This is the outer link of a palletizing arm, 600 mm from the driven elbow to the free wrist. Datum: elbow axis, z from the link's middle plane toward the lower arm, whose face is at z 78.

The elbow reducer has a 120 mm pilot, 10 long, and a 145 mm flange that seats at z 27. Its motor, 80 mm square with a 70 mm pilot, seats at z -22 on the same axis. The gears between them run in grease. At the wrist a 25 mm shaft passes through, between fork ears 86 mm apart.

A 20 mm end-stop pin stands toward the lower arm, 102 mm from the elbow axis and 45° above the link. A crash puts 18 kN on it at z 92. A 17 mm harness enters on the lower arm's side; motor cables leave on the other side, near the elbow and near the wrist. An 84 x 44 mm plate with the tool's socket and air union seats at z 47, 370 mm along the link and 14 mm above the line between its axes. To find the elbow's zero, a 6 mm pin goes through the link into the lower arm, 96 mm from the elbow axis and square below the link. Weight here costs motor torque. We need 300 a year.

Low weight and a hollow for cables point to a cored sand casting in A356, which 300 a year will carry. The mould parts on the middle plane. The zero pin's lug begins only at z 38 and stands 21 mm out from the cup with nothing below it, so by itself it would lock the pattern in the sand. A side core therefore fills the space under the lug, from the middle plane up to z 38, and the pattern carries the core's print there. A lug run solid down to the middle plane would need no core, but it would bury the grease plug, which enters the cup at z 5. The beam is a closed box with 6 mm walls, about 140 mm deep near the elbow and 66 at the wrist, because bending falls toward the tip. The cable slots in its sides also hold the core.

The elbow end is a 175 mm cup. An 18 mm web across it carries the motor on one side and shuts the grease room on the other, so both pilots are bored on one axis and each gets an O-ring seat.

The stop pin is pressed 46 mm deep into a solid boss. At 18 kN, 40 mm from the middle of that seat, the peak pressure is about 120 MPa, which heat-treated A356 stands. The wrist end is milled to 82 mm, 2 mm clear of each ear, and an M8 thread from above locks the shaft.

The part in build123d (millimetres):

```python
"""Forearm."""

from collections import namedtuple
from functools import cache
from math import cos, radians, sin, tan
from build123d import *

PITCH = {3: 0.5, 4: 0.7, 5: 0.8, 6: 1, 8: 1.25, 10: 1.5, 12: 1.75}  # ISO 261 coarse
TAP_DRILL = {3: 2.5, 4: 3.3, 5: 4.2, 6: 5, 8: 6.8, 10: 8.5, 12: 10.2}
DRAFT, STOCK = 1.2, 3  # sand castings: degrees, and metal left for machining
LEAD = 0.5
GLAND_DEPTH = 1.2
GLAND_WIDTH = 2
GREASE_PLUG, GREASE_WAY, GREASE_PITCH = {6: 5, 8: 8}, {6: 3, 8: 5}, 1  # taper plugs by thread: length, and the way behind
Holes = namedtuple("Holes", "plane spots kind d depth fine_pitch", defaults=[None])


def polar(r, angle, about=(0, 0)):
    return about[0] + r * cos(radians(angle)), about[1] + r * sin(radians(angle))


def ring(pcd, count, start=0, about=(0, 0)):
    return [polar(pcd / 2, start + 360 * k / count, about) for k in range(count)]


def corners(w, h, about=(0, 0)):
    return [(about[0] + i * w / 2, about[1] + j * h / 2) for i, j in ((1, 1), (-1, 1), (-1, -1), (1, -1))]


def slim(height):
    """What draft takes off a diameter over this height."""
    return 2 * abs(height) * tan(radians(DRAFT))


def facing(way, x=0, y=0, z=0):
    """The plane through x, y, z that looks along way ("+Z", "-Y", ...). Its x is the piece's x, or else y."""
    normal = Vector(*(float(way[0] + "1") * (way[1] == a) for a in "XYZ"))
    return Plane((x, y, z), x_dir=(0, 1, 0) if way[1] == "X" else (1, 0, 0), z_dir=normal)


FOREARM_LENGTH = 600
Motor = namedtuple("Motor", "frame length pilot pilot_length pcd bolt grip shaft shaft_length key key_length end_screw")
MOTOR_130 = Motor(130, 160, 110, 5, 145, 8, 14, 22, 55, 6, 45, 6)
MOTOR_80 = Motor(80, 162, 70, 3, 90, 5, 10, 19, 35, 6, 25, 5)
SHORT_LEAD, GROOVE_LAND = 0.3, 1.5  # under a 3 mm spigot: the bore's lead-in, and the land up to the O-ring's face groove
Reducer = namedtuple("Reducer", "d pilot pilot_length flange case_length length pcd bolt carrier carrier_pcd carrier_bolt "
                                "module pinion_teeth gear_teeth gap motor")
RV20 = Reducer(145, 120, 10, 18, 57, 65, 133, 6, 108, 78, 10, 1, 18, 36, 39, MOTOR_80)
CASE_BOLTS = 16
CARRIER_SEAT = 4
TAPER_BORE = 25
CABLE_WINDOW = (84, 44)
CHEEK_FAR = 76
ARM_NEAR = CHEEK_FAR + 2
CARRIER_FACE = ARM_NEAR + CARRIER_SEAT
ZERO_LUG_D = 24
ZERO_PIN = 6
CUP_D, CUP_BORE, CUP_NEAR, CUP_FAR, CUP_WEB = 175, 148, -61, 75, 18
J3_REDUCER = CARRIER_FACE - RV20.length
J3_MOTOR_FACE = J3_REDUCER - RV20.gap
FOREARM_TOP = [(-20, 99), (310, 73), (FOREARM_LENGTH, 33)]
FOREARM_BOTTOM = [(FOREARM_LENGTH, -33), (400, -29), (40, -53)]
FOREARM_HEEL = (-66, 45)
FOREARM_HALF, FOREARM_WALL, FOREARM_ROOM = (43, 37), 6, (96, 552)
TIP_D, TIP_HALF = 70, 41
ROOT_SLOT, ROOT_SLOT_D, ROOT_SLOT_WAIST = [(128, 42), (187, 35)], 34, 27
TIP_SLOT, TIP_SLOT_D, TIP_SLOT_WAIST = [(485, 19), (531, 13)], 20, 13
FAR_SLOT, FAR_SLOT_TURN = (178, 41), -22
SLOT_SCREWS = [(197, 13), (147, 18), (202, 55), (152, 60), (470, 7), (508, 2), (474, 34), (512, 29)]
KEEL, KEEL_WIDTH, CUP_BLEND = [(45, -71), (290, -47), (560, -30)], 14, 10
TIP_BOSS, TIP_BOSS_D, TIP_BOSS_END = (563, -21), 14, -40
TOP_BOSS_X, TOP_BOSS_TOP, J3_ZERO_R, J3_ZERO_LUG, J3_GREASE_Z = 447, 63, 96, (38, 64), 5
FOREARM_PADS = 47
FOREARM_CLIP_SPOT = (112, 71)
J3_STOP_R, J3_STOP_ANGLE, ELBOW_PIN, ELBOW_PIN_LENGTH, BUFFER_D, BUFFER_HEIGHT = 102, 45, 20, 116, 44, 70
ELBOW_PIN_TIGHT = 0.05  # stays tight in the warm aluminium
J3_STOP, FOREARM_TIE = polar(J3_STOP_R, J3_STOP_ANGLE), (445, 16)
SERVICE_SPOT = (370, 14)
SERVICE_PLATE = (84, 44)
SERVICE_WINDOW = (56, 24)
SERVICE_PITCH = (72, 32)


def case_bolts(rv):
    return ring(rv.pcd, CASE_BOLTS, 180 / CASE_BOLTS)


def grease_port(name, plane, spots, reach, d=8):
    """A blind thread for a taper plug, and a narrower way behind it through which the plug cannot pass."""
    return {f"{name} way": Holes(plane, spots, "drill", GREASE_WAY[d], reach),
            name: Holes(plane, spots, "tap", d, GREASE_PLUG[d] + 2, GREASE_PITCH)}


FOREARM_HOLES = {
    "case": Holes(facing("+Z", z=J3_REDUCER + RV20.pilot_length), case_bolts(RV20), "tap", 6, 14),
    "motor": Holes(facing("-Z", z=J3_MOTOR_FACE), ring(MOTOR_80.pcd, 4, 45), "tap", 5, 11),
    **grease_port("grease", facing("-Y", 0, -CUP_D / 2 - 3, J3_GREASE_Z), [(0, 0)], 36),
    "zero": Holes(facing("+Z", z=J3_ZERO_LUG[1]), [(0, -J3_ZERO_R)], "drill", ZERO_PIN, J3_ZERO_LUG[1] - J3_ZERO_LUG[0] + 1),
    "stop": Holes(facing("+Z", z=CUP_FAR), [J3_STOP], "seat", ELBOW_PIN - ELBOW_PIN_TIGHT, ELBOW_PIN_LENGTH - BUFFER_HEIGHT),
    "clip": Holes(facing("+Z", z=FOREARM_PADS), [FOREARM_CLIP_SPOT], "tap", 5, 14),
    "service": Holes(facing("+Z", *SERVICE_SPOT, FOREARM_PADS), corners(*SERVICE_PITCH), "tap", 4, 16),
    "slot": Holes(facing("-Z", z=-FOREARM_HALF[0]), [(x, -y) for x, y in SLOT_SCREWS], "tap", 4, 13),
    "tip boss": Holes(facing("-Z", *TIP_BOSS, TIP_BOSS_END), [(0, 0)], "tap", 5, 10),
    "tie": Holes(facing("+Z", z=FOREARM_HALF[0]), ring(16, 2, 90, FOREARM_TIE), "drill", 6, 14),
    "tooling": Holes(facing("+Z", z=FOREARM_HALF[0]), [TIP_SLOT[1]], "drill", 6, 14),
    "shaft": Holes(facing("+Y", FOREARM_LENGTH, TIP_D / 2), [(0, 0)], "tap", 8, TIP_D / 2 - 8),
}


def turned(profile, plane=Plane.XY, mode=Mode.ADD):
    """Revolves a profile of (diameter, z) or (diameter, z, fillet) about the plane's z."""
    with BuildSketch(Plane(plane.origin, x_dir=plane.x_dir, z_dir=-plane.y_dir)) as half:
        outline([(p[0] / 2, *p[1:]) for p in profile])
    return revolve(half.sketch, Axis(plane.origin, plane.z_dir), mode=mode)


def outline(points, mode=Mode.ADD):
    """A polygon of (x, y) or (x, y, fillet) in the open sketch."""
    if sum(a[0] * b[1] - a[1] * b[0] for a, b in zip(points, points[1:] + points[:1])) < 0:
        points = points[::-1]
    with BuildSketch() as shape:
        Polygon(*[p[:2] for p in points], align=None)
        for x, y, radius in (p for p in points if len(p) == 3):
            fillet(shape.vertices().sort_by_distance((x, y, 0))[0], radius)
    add(shape.sketch, mode=mode)


def link(a, b, width):
    """A round-ended slot from a to b in the open sketch."""
    SlotCenterPoint(((a[0] + b[0]) / 2, (a[1] + b[1]) / 2), b, width)


def disc(d, z0, z1, plane=Plane.XY, mode=Mode.ADD):
    return turned([(0, z0), (d, z0), (d, z1), (0, z1)], plane, mode)


def boss(d, z0, parting, z1, plane=Plane.XY, edge=2, mode=Mode.ADD):
    """A cast round, d across at the parting, with draft and a rounded edge toward each end that stands off it."""
    low, high = ([(d - slim(z - parting), z, edge)] if z != parting else [] for z in (z0, z1))
    return turned([(0, z0), *low, (d, parting), *high, (0, z1)], plane, mode)


def drafted(sketch, *amounts, mode=Mode.ADD):
    """Draws a sketch out from the parting, narrowing by the draft."""
    for amount in amounts:
        for face in sketch.faces():
            way = face.normal_at() * (1 if amount > 0 else -1)
            with BuildPart() as prism:
                extrude(face, abs(amount), dir=way)
                draft([f for f in prism.faces() if abs(f.normal_at().dot(way)) < 0.5], Plane(face.center(), z_dir=way), DRAFT)
            add(prism.part, mode=mode)


def pitch_of(holes):
    return holes.fine_pitch or PITCH[holes.d]


def drill_size(holes):
    """Diameter and full depth of the drill that comes before a tap or reamer."""
    if holes.kind == "tap":
        return holes.d - holes.fine_pitch if holes.fine_pitch else TAP_DRILL[holes.d], holes.depth + 2.5 * pitch_of(holes)
    if holes.kind == "ream":
        return round(holes.d - (0.5 if holes.d > 13 else 0.2), 1), holes.depth + 1
    return holes.d, holes.depth


def drill(*sets):
    for holes in sets:
        d, depth = drill_size(holes)
        profile = [(0, 0), (holes.d, 0), (holes.d, -holes.depth)]
        if holes.kind == "seat":
            profile[1:2] = [(d + 2 * LEAD, 0), (d, -LEAD)]
        if d != holes.d:
            profile += [(d, -holes.depth), (d, -depth)]
        profile.append((0, -depth - (0 if holes.kind in ("sink", "seat") else 0.3 * d)))
        with BuildPart() as cutter:
            turned(profile)
        add([holes.plane.location * Pos(*spot) * cutter.part for spot in holes.spots], mode=Mode.SUBTRACT)


def mouth(d, z, way):
    """Profile points of a bore's chamfered mouth at z; the bore runs toward way (1 or -1)."""
    return [(d + 2 * LEAD, z), (d, z + way * LEAD)]


def gland(d, z, way):
    """The same with a step for an O-ring."""
    return [(d + 2 * GLAND_WIDTH, z), (d + 2 * GLAND_WIDTH, z + way * GLAND_DEPTH), *mouth(d, z + way * GLAND_DEPTH, way)]


def gear_room(rv, web, far):
    """Profile of the cored room between a motor and its reducer; z runs from the reducer's input face."""
    face, seat = -rv.gap, rv.pilot_length + STOCK
    motor, pilot, case = (d - 2 * STOCK for d in (rv.motor.pilot, rv.pilot, rv.d + 2))
    return [(0, face - STOCK), (motor, face - STOCK), (motor, face + web), (pilot, face + web, 4), (pilot, seat), (case, seat, 3),
            (case, far), (0, far)]


def seal_bore(m):
    """The O-ring under a motor: round a long spigot, or clear of a short one."""
    return m.pilot if m is MOTOR_130 else round(m.pilot + 2 * GROOVE_LAND)


def motor_pilot(m, face, depth):
    """The bore that centres a motor, along the face's z. A short spigot keeps its whole length, as its O-ring lies in a face groove."""
    bore = seal_bore(m)
    if bore == m.pilot:
        way_in = gland(bore, 0, 1)
    else:
        way_in = [(m.pilot + 2 * SHORT_LEAD, 0), (m.pilot, SHORT_LEAD)]
        turned([(bore, 0), *gland(bore, 0, 1)[:2], (bore, GLAND_DEPTH)], face, Mode.SUBTRACT)
    turned([(0, 0), *way_in, (m.pilot, depth), (0, depth)], face, Mode.SUBTRACT)


def drive_seats(rv, web, plane):
    """Bores the pilots of a motor and its reducer, each with the seat of its O-ring."""
    seat = rv.pilot_length
    motor_pilot(rv.motor, plane.offset(-rv.gap), web + 1)
    turned([(0, seat), *gland(rv.pilot, seat, -1), (rv.pilot, -1), (0, -1)], plane, Mode.SUBTRACT)


def skim(plane, w, h=None, mode=Mode.SUBTRACT):
    """Mills the stock off a face: round, or w by h."""
    with BuildSketch(plane) as area:
        Rectangle(w, h) if h else Circle(w / 2)
    extrude(area.sketch, STOCK + 1, mode=mode)


def zero_lug(plane, radius, angle, z0, z1):
    """A lug for the pin that finds an axis's zero."""
    with BuildSketch(plane.offset(z0)) as lug:
        link(polar(radius - ZERO_LUG_D / 2, angle), polar(radius, angle), ZERO_LUG_D)
    drafted(lug.sketch, z1 - z0)


def forearm_half(x):
    return FOREARM_HALF[0] + (FOREARM_HALF[1] - FOREARM_HALF[0]) * x / FOREARM_LENGTH


def forearm_beam(inset, top_edge, bottom_edge):
    """The arched box from the cup to the tip, less inset all round."""
    top, bottom = [(x, y - inset) for x, y in FOREARM_TOP], [(x, y + inset) for x, y in FOREARM_BOTTOM]
    with BuildPart() as beam:
        with BuildSketch() as side:
            with BuildLine():
                back = ThreePointArc(*top)
                Line(top[-1], bottom[0])
                belly = ThreePointArc(*bottom)
                Line(bottom[-1], FOREARM_HEEL)
                heel = TangentArc(top[0], FOREARM_HEEL, tangent=-(back % 0))
            make_face()
        drafted(side.sketch, FOREARM_HALF[0] + 5, -FOREARM_HALF[0] - 5)
        with BuildSketch(Plane.XZ) as plan:
            outline([(x, s * (forearm_half(x) - inset))
                     for x, s in ((-CUP_D, -1), (FOREARM_LENGTH + 1, -1), (FOREARM_LENGTH + 1, 1), (-CUP_D, 1))])
        extrude(plan.sketch, CUP_D, both=True, mode=Mode.INTERSECT)
        for lines, radius in (((back, heel), top_edge), ((belly,), bottom_edge)):
            outer = [e for e in beam.edges() if abs((e @ 0.5).Z) > FOREARM_HALF[1] - inset - 1]
            fillet([e for e in outer if any(line.distance_to(((e @ 0.5).X, (e @ 0.5).Y, 0)) < 2 for line in lines)], radius)
    return beam.part


def cup_blend():
    """The fillet between the cup and the beam's near side."""
    side, foot = -forearm_half(CUP_D / 2) - 1, CUP_D + 2 * CUP_BLEND
    with BuildPart() as blend:
        turned([(0, 0), (foot + 4, 0), (foot, side), (CUP_D - 3, side - 0.3, CUP_BLEND), (CUP_D - 4, side - CUP_BLEND - 2),
                (0, side - CUP_BLEND - 2)])
        with BuildSketch() as beam:
            outline([(0, 0), (40, -47), (foot, -40), (foot, 84), (0, 86)])
        drafted(beam.sketch, CUP_NEAR, mode=Mode.INTERSECT)
    return blend.part


@cache
def forearm_skin():
    with BuildPart() as forearm:
        add(forearm_beam(0, 13, 6))
        boss(CUP_D, CUP_NEAR, 0, CUP_FAR + STOCK, edge=4)
        boss(TIP_D, -TIP_HALF - STOCK, 0, TIP_HALF + STOCK, facing("+Z", FOREARM_LENGTH))
        turned([(0, -8), (34, -8), (28, 0, 2), (0, 0.4)], facing("-Y", 0, -CUP_D / 2 - 2.6))  # grease boss
        turned([(0, 45), (34, 45), (26, TOP_BOSS_TOP, 4), (0, TOP_BOSS_TOP + 0.4)], facing("+Y", TOP_BOSS_X))
        boss(TIP_BOSS_D, TIP_BOSS_END, -30, -30, facing("+Z", *TIP_BOSS), 1)
        with BuildSketch() as keel:
            with BuildLine():
                ThreePointArc(*KEEL)
                Polyline(KEEL[-1], (KEEL[0][0], 0), KEEL[0])
            make_face()
        drafted(keel.sketch, KEEL_WIDTH / 2, -KEEL_WIDTH / 2)
        add(cup_blend())
        boss(BUFFER_D + 2, 0, 0, CUP_FAR + STOCK, facing("+Z", *J3_STOP))
        boss(24, 30, 30, FOREARM_PADS, facing("+Z", *FOREARM_CLIP_SPOT), 1)
        with BuildSketch(facing("+Z", *SERVICE_SPOT, FOREARM_HALF[1])) as pad:
            RectangleRounded(*SERVICE_PLATE, 5)
        drafted(pad.sketch, FOREARM_PADS + STOCK - FOREARM_HALF[1])
    return forearm.part


@cache
def forearm_room():
    """The hollow of the beam, with the cable slots through which its core is held."""
    with BuildPart() as room:
        add(forearm_beam(FOREARM_WALL, 8, 4))
        with BuildSketch() as span:
            outline([(0, -CUP_D), (FOREARM_ROOM[1], -CUP_D), (FOREARM_ROOM[1], CUP_D), (0, CUP_D)])
            Circle(FOREARM_ROOM[0] + 2, mode=Mode.SUBTRACT)
            outline([(0, 0), (FOREARM_ROOM[0], 0), (FOREARM_ROOM[0], CUP_D), (0, CUP_D)], Mode.SUBTRACT)
        extrude(span.sketch, CUP_D, both=True, mode=Mode.INTERSECT)
        with BuildSketch(Plane.XY.offset(-25)) as near:
            link(*ROOT_SLOT, ROOT_SLOT_WAIST)
            link(*TIP_SLOT, TIP_SLOT_WAIST)
            with Locations(*ROOT_SLOT):
                Circle(ROOT_SLOT_D / 2)
            with Locations(TIP_SLOT[1]):
                Circle(TIP_SLOT_D / 2)
        drafted(near.sketch, -40)
        with BuildSketch(Plane.XY.offset(25)) as far:
            with Locations(FAR_SLOT):
                SlotOverall(*[size + slim(forearm_half(FAR_SLOT[0]) - 25) / 2 for size in CABLE_WINDOW], rotation=FAR_SLOT_TURN)
            with Locations(SERVICE_SPOT):
                RectangleRounded(*SERVICE_WINDOW, 8)
        drafted(far.sketch, 45)
    return room.part


@cache
def forearm_casting():
    """Without the hollow of the beam."""
    floor = J3_MOTOR_FACE + 1
    with BuildPart() as forearm:
        add(forearm_skin())
        zero_lug(Plane.XY, J3_ZERO_R, -90, *J3_ZERO_LUG)  # a side core forms the space under it, down to the parting
        turned([(0, CUP_NEAR), (CUP_BORE, CUP_NEAR), (CUP_BORE - 3, floor, 4), (118, floor), (116, floor - 1 - STOCK),
                (0, floor - 1 - STOCK)], mode=Mode.SUBTRACT)
        turned(gear_room(RV20, CUP_WEB, CUP_FAR + STOCK - J3_REDUCER), Plane.XY.offset(J3_REDUCER), Mode.SUBTRACT)
    return forearm.part


with BuildPart() as forearm:
    add(forearm_casting())
    add(forearm_room(), mode=Mode.SUBTRACT)
    skim(facing("+Z", z=CUP_FAR), 2 * J3_STOP_R + BUFFER_D + 4)
    skim(FOREARM_HOLES["motor"].plane, 120)
    skim(FOREARM_HOLES["service"].plane, SERVICE_PLATE[0] + 2, SERVICE_PLATE[1] + 2)
    disc(RV20.d + 2, J3_REDUCER + RV20.pilot_length, CUP_FAR, mode=Mode.SUBTRACT)
    drive_seats(RV20, CUP_WEB, Plane.XY.offset(J3_REDUCER))
    skim(facing("+Z", FOREARM_LENGTH, 0, TIP_HALF), TIP_D + 2)
    skim(facing("-Z", FOREARM_LENGTH, 0, -TIP_HALF), TIP_D + 2)
    turned([(0, -TIP_HALF), *mouth(TAPER_BORE, -TIP_HALF, 1), *mouth(TAPER_BORE, TIP_HALF, -1)[::-1], (0, TIP_HALF)],
           facing("+Z", FOREARM_LENGTH), Mode.SUBTRACT)
    drill(*FOREARM_HOLES.values())

result = forearm.part
```
